Design the output shaft of a small servo, 30,000 a year, carrying 4.12 N·m and a 206 N side pull at height 22.4 mm for seconds. Heights start at the lower bearing's foot: that bearing (5 mm bore) spans 0 to 4, the upper one (6 mm bore) 15.0 to 18.5, and a 6 × 0.6 mm sealing ring above it is pushed on over the shaft's tip. A 10-tooth pinion, module 0.5, tip 6.39 mm, drives it from an axis 10.5 mm away between 7.2 and 12.1; on that axis turn wheels of 14.67 mm (4.4 to 5.2) and 13.64 mm (12.1 to 14.7), and the housing is 16.8 mm wide. Arms fit a 25-tooth, 5.9 mm spline ending at 24.9, with an M3 screw, and a sensor blade, a 3 mm round shaft with flats 1.62 mm apart, enters 2.2 mm from below.

Wheel, spline and sensor slot in one piece suit metal injection moulding at this volume. The thread is tapped, the wheel case-hardened and the journals ground to 4.99 and 5.99 mm, so they slide through the bearings.

The centre distance gives 32 teeth. They are 4.5 mm wide, which leaves 0.4 mm below the wheel above. The shoulder over the lower bearing is only 5.8 mm across, 0.27 mm clear of the large neighbouring wheel; the 6.9 mm hub higher up would hit it.

At the spline's 5.2 mm root, around the M3 thread, stall torque gives 4,120 / 24.5 = 168 MPa in shear. Below the thread the hole runs on with a taper, to keep the moulded walls even. The slot is 3.4 × 1.6 mm, so its flanks grip the blade without play. Its corners have a radius of only 0.3 mm, which carries the flanks to 1.4 mm from the axis; the blade's flats run to 1.26 mm. Fully round ends would begin at 0.9 mm and foul each of the blade's four corners by 0.09 mm. The slot leaves 0.7 mm of wall in the journal. A dimple on the wheel shows the slot's direction. Rounded crests at the tip and a 20° lead-in below the spline let the sealing ring pass.

The model, in CadQuery:

```python
"""Output gear. Origin: the foot of the lower journal; the heights among the constants count from the servo's underside, 18.8 lower. With stock (a side, on both journals) it is the moulded blank, without its thread."""

import math
import cadquery as cq

SHIFT = 0.45
MODULE, TEETH, WHEEL_SHIFT = 0.5, 32, -SHIFT
BACKLASH = 0.02  # taken off each tooth's thickness
PITCH_D = MODULE * TEETH
TIP_D = MODULE * (TEETH + 2 + 2 * WHEEL_SHIFT)
ROOT_D = MODULE * (TEETH - 2.5 + 2 * WHEEL_SHIFT)
LEAD_IN = 0.3  # at bores, seats and spigots
THRUST_H = 0.15
DECK = 23
DECK_BUSH_L = 2.2
DECK_BUSH_SEAT = 2
CENTRE_PIN_Z = DECK - DECK_BUSH_SEAT
GEAR_GAP, END_PLAY = 0.4, 0.15  # with the scatter of the top case and the gears the play reaches 0.3, which leaves 0.1 between any two wheels
WHEEL_1_W, WHEEL_2_W, WHEEL_3_W, OUTPUT_W = 0.8, 1.2, 2.6, 4.5
WHEEL_1_Z = CENTRE_PIN_Z + DECK_BUSH_L
WHEEL_2_Z = WHEEL_1_Z + WHEEL_1_W + GEAR_GAP
OUTPUT_Z = WHEEL_2_Z + WHEEL_2_W + GEAR_GAP
WHEEL_3_Z = OUTPUT_Z + OUTPUT_W + GEAR_GAP
STACK_TOP = WHEEL_3_Z + WHEEL_3_W
CEILING = STACK_TOP + END_PLAY + THRUST_H  # the top case's bosses, its bushes and the upper bearing end here
TOOTH_LEAD = 0.2  # here the chamfer at the mouth of the sensor's slot
UPPER_BORE, LOWER_BORE, LOWER_W = 6, 5, 4  # 686 and 695
RING_RELIEF = 0.2
JOURNAL_PLAY = 0.01
OUTPUT_FOOT = DECK - RING_RELIEF - LOWER_W
NECK_D, HUB_D = 5.8, 6.9  # shoulders for the inner rings; they clear wheels 1 and 3
INDEX_D, INDEX_R, INDEX_DEPTH = 1, 5.5, 0.3  # a dimple in line with the sensor's slot
SPLINE_TEETH, SPLINE_D, SPLINE_ROOT_D, SPLINE_LAND = 25, 5.9, 5.2, 0.14  # standard 25T servo spline
SPLINE_TOP, SPLINE_TIP_D, SPLINE_CHAMFER_H = 43.7, 4.7, 0.85
SPLINE_Z = 38.6
ARM_SCREW_D, ARM_SINK_D = 3, 3.8  # M3 arm screw
ARM_THREAD_L, ARM_DRILL_D, ARM_DRILL_L = 6, 2.5, 7.5
HOLLOW_D, HOLLOW_L, HUB_R = 2, 15, 0.5  # the screw's hole runs on, tapered, and keeps the walls even
DRIVE_SLOT_L = 3.4
DRIVE_SLOT_W = 1.6
DRIVE_SLOT_R = 0.3  # small, so that the flanks run on past the corners of the sensor's blade
DRIVE_SLOT_DEPTH = 2.6
SEAL_LEAD_L, SEAL_LEAD_ANGLE = 0.5, 20  # the upper journal's lead-in for the sealing ring, at the spline's foot (ISO 3601-2)
CREST_BLEND_R = 1  # rounds the tip's chamfer into the spline's crests, which the ring passes first


def tooth_outline(z):
    """The section of the wheel at height z: involute spur teeth, 20 degrees, with rounded roots. The first tooth is centred on +X."""
    angle, step = math.radians(20), 2 * math.pi / TEETH
    thickness = MODULE * (math.pi / 2 + 2 * WHEEL_SHIFT * math.tan(angle)) - BACKLASH
    base_r, tip_r, root_r = PITCH_D / 2 * math.cos(angle), TIP_D / 2, ROOT_D / 2
    start_r = max(base_r, root_r + 0.2 * MODULE)
    radii = [start_r + (tip_r - start_r) * (k / 4) ** 1.5 for k in range(5)]

    def half_width(r):
        roll = math.acos(min(base_r / r, 1))
        return thickness / PITCH_D + math.tan(angle) - angle - math.tan(roll) + roll

    def polar(r, a):
        return (r * math.cos(a), r * math.sin(a))

    outline = cq.Workplane("XY", origin=(0, 0, z)).moveTo(*polar(start_r, -half_width(start_r)))
    for middle in (k * step for k in range(TEETH)):
        rising = [polar(r, middle - half_width(r)) for r in radii]
        falling = [polar(r, middle + half_width(r)) for r in reversed(radii)]
        outline = (
            outline.spline(rising[1:], includeCurrent=True)
            .threePointArc(polar(tip_r, middle), falling[0])
            .spline(falling[1:], includeCurrent=True)
            .threePointArc(polar(root_r, middle + step / 2), polar(start_r, middle + step - half_width(start_r)))
        )
    return outline.close()


def spline_corners():
    """Straight-flanked serrations with a land on each crest and in each root."""
    step, corners = 2 * math.pi / SPLINE_TEETH, []
    for k in range(2 * SPLINE_TEETH):
        d = SPLINE_ROOT_D if k % 2 else SPLINE_D
        corners += [(d / 2 * math.cos(a), d / 2 * math.sin(a)) for a in (k * step / 2 - SPLINE_LAND / d, k * step / 2 + SPLINE_LAND / d)]
    return corners


stock = 0.0

wheel_z, hub_top, spline_z, top = (z - OUTPUT_FOOT for z in (OUTPUT_Z, CEILING - END_PLAY, SPLINE_Z, SPLINE_TOP))
foot_r, journal_r = ((bore - JOURNAL_PLAY) / 2 + stock for bore in (LOWER_BORE, UPPER_BORE))
lead_slope = math.tan(math.radians(SEAL_LEAD_ANGLE))
lead_l = SEAL_LEAD_L + stock / lead_slope  # the lead-in is moulded, and runs on through the stock

shaft = (
    cq.Workplane("XZ")
    .polyline([
        (0, 0), (foot_r - LEAD_IN - stock, 0), (foot_r, LEAD_IN + stock), (foot_r, LOWER_W), (NECK_D / 2, LOWER_W), (NECK_D / 2, wheel_z),
        (HUB_D / 2, wheel_z), (HUB_D / 2, hub_top), (journal_r, hub_top), (journal_r, spline_z - lead_l), (journal_r - lead_l * lead_slope, spline_z), (0, spline_z),
    ])
    .close()
    .revolve(360, (0, 0, 0), (0, 1, 0))
)
# The circles where neck and hub meet the wheel are centred on the axis
gear = (
    shaft.union(tooth_outline(wheel_z).extrude(OUTPUT_W))
    .edges(cq.selectors.BoxSelector((-1, -1, wheel_z - 0.1), (1, 1, wheel_z + OUTPUT_W + 0.1)))
    .fillet(HUB_R)
)

spline = (
    cq.Workplane("XY", origin=(0, 0, spline_z - SEAL_LEAD_L))
    .polyline(spline_corners())
    .close()
    .extrude(top - spline_z + SEAL_LEAD_L)
)
gear = gear.union(spline)

tip, knee, crest = (SPLINE_TIP_D / 2, top), (SPLINE_D / 2, top - SPLINE_CHAMFER_H), (SPLINE_D / 2, top - 2 * SPLINE_CHAMFER_H)
turn = math.atan2(knee[0] - tip[0], tip[1] - knee[1])
setback = CREST_BLEND_R * math.tan(turn / 2)
tip_chamfer = (
    cq.Workplane("XZ")
    .moveTo(*tip)
    .lineTo(knee[0] - setback * math.sin(turn), knee[1] + setback * math.cos(turn))
    .tangentArcPoint((knee[0], knee[1] - setback), relative=False)
    .lineTo(*crest)
    .lineTo(SPLINE_D, crest[1])
    .lineTo(SPLINE_D, top)
    .close()
    .revolve(360, (0, 0, 0), (0, 1, 0))
)
gear = (
    gear.cut(tip_chamfer)
    .faces(">Z").workplane()
    .cskHole(ARM_DRILL_D if stock else ARM_SCREW_D, ARM_SINK_D, 90, ARM_THREAD_L)
    .faces(">Z").workplane()
    .hole(ARM_DRILL_D, ARM_DRILL_L)
    .cut(cq.Workplane(obj=cq.Solid.makeCone(HOLLOW_D / 2, ARM_DRILL_D / 2, HOLLOW_L - ARM_DRILL_L, cq.Vector(0, 0, top - HOLLOW_L))))
)

# The sensor's drive slot with its lead-in, and the mark that shows its direction
drive_slot = cq.Workplane("XY").rect(DRIVE_SLOT_L, DRIVE_SLOT_W).extrude(DRIVE_SLOT_DEPTH).edges("|Z").fillet(DRIVE_SLOT_R)
index = cq.Workplane("XY", origin=(-INDEX_R, 0, wheel_z + OUTPUT_W - INDEX_DEPTH)).circle(INDEX_D / 2).extrude(INDEX_DEPTH)
gear = (
    gear.cut(drive_slot)
    .faces("<Z").edges().filter(lambda e: e.Length() < DRIVE_SLOT_L)
    .chamfer(TOOTH_LEAD)
    .cut(index)
)

result = gear
```
